Two hardened steel levers of a pair of pliers cross at a pivot, and this piece joins them for life. Heights are from the plane where the levers touch.

The upper lever has an 8.5 mm hole from 0 to +3.0 mm, then a 10.5 mm recess up to its outer face at +4.5. The lower lever has a 6.5 mm hole, with a 90 degree countersink to 8 mm at its outer face, -4.5.

The piece must be fast in the lower lever. The upper one turns on it with 0.03 to 0.08 mm of play on the diameter and 0.02 to 0.10 mm of end float, which fitting may not change. Both ends finish flush.

A hard squeeze puts 410 N across the joint plane and tilts the levers apart with 4.7 N m, at a lever of about 8.5 mm. Oiled joint; 20,000 a year.

Float that survives fitting calls for a shoulder. The journal is 8.45 mm across and 3.05 mm long, against 3.0 mm of lever, so 0.05 mm of float remains once the tail is set.

The rivet is cold-headed from 23MnB4 wire, a steel soft enough to spread, and ground from shoulder to head. An orbital riveter then spins the 6.5 mm tail into the countersink. The filled countersink has 50 mm² against the journal's 56 mm², so the tail flows first. At an estimated 6 kN the journal sees 107 MPa.

In use the stresses are low. Shear in the tail is 410 / 33 = 12 MPa, and the tilt pulls with about 4,700 / 8.5 = 550 N.

The head is 10.3 mm across, which clears its recess, and 1.45 mm thick, which brings it flush. A 0.2 mm lead-in helps the journal into its bore.

The model, in OpenSCAD:

```openscad
// Rivet. A shoulder rivet, as set: fast in the lower half, with the upper half free under its head.

$fn = 96;

THICK = 9;
HEAD_D = 10.3;
SEAT_DEPTH = 1.5;
END_FLOAT = 0.05;
JOURNAL = 8.45;
LEAD_IN = 0.2;
TAIL = 6.5;
TAIL_HEAD = 8;  // spun into a 90 degree countersink that is smaller than the journal, so that this doesn't swell
HEAD_FILLET = 0.2;

top = THICK / 2;
under = THICK / 2 - SEAT_DEPTH + END_FLOAT;

function arc(x, y, r, from, to, steps = 8) =
    [for (i = [0:steps]) let (a = from + (to - from) * i / steps) [x + r * cos(a), y + r * sin(a)]];

module body() {
    rotate_extrude()
        polygon(concat(
            [[0, -top], [TAIL_HEAD / 2, -top], [TAIL / 2, (TAIL_HEAD - TAIL) / 2 - top], [TAIL / 2, 0],
             [JOURNAL / 2 - LEAD_IN, 0], [JOURNAL / 2, LEAD_IN], [JOURNAL / 2, under]],
            arc(HEAD_D / 2 - HEAD_FILLET, under + HEAD_FILLET, HEAD_FILLET, -90, 0),
            arc(HEAD_D / 2 - HEAD_FILLET, top - HEAD_FILLET, HEAD_FILLET, 0, 90),
            [[0, top]]
        ));
}

body();
```
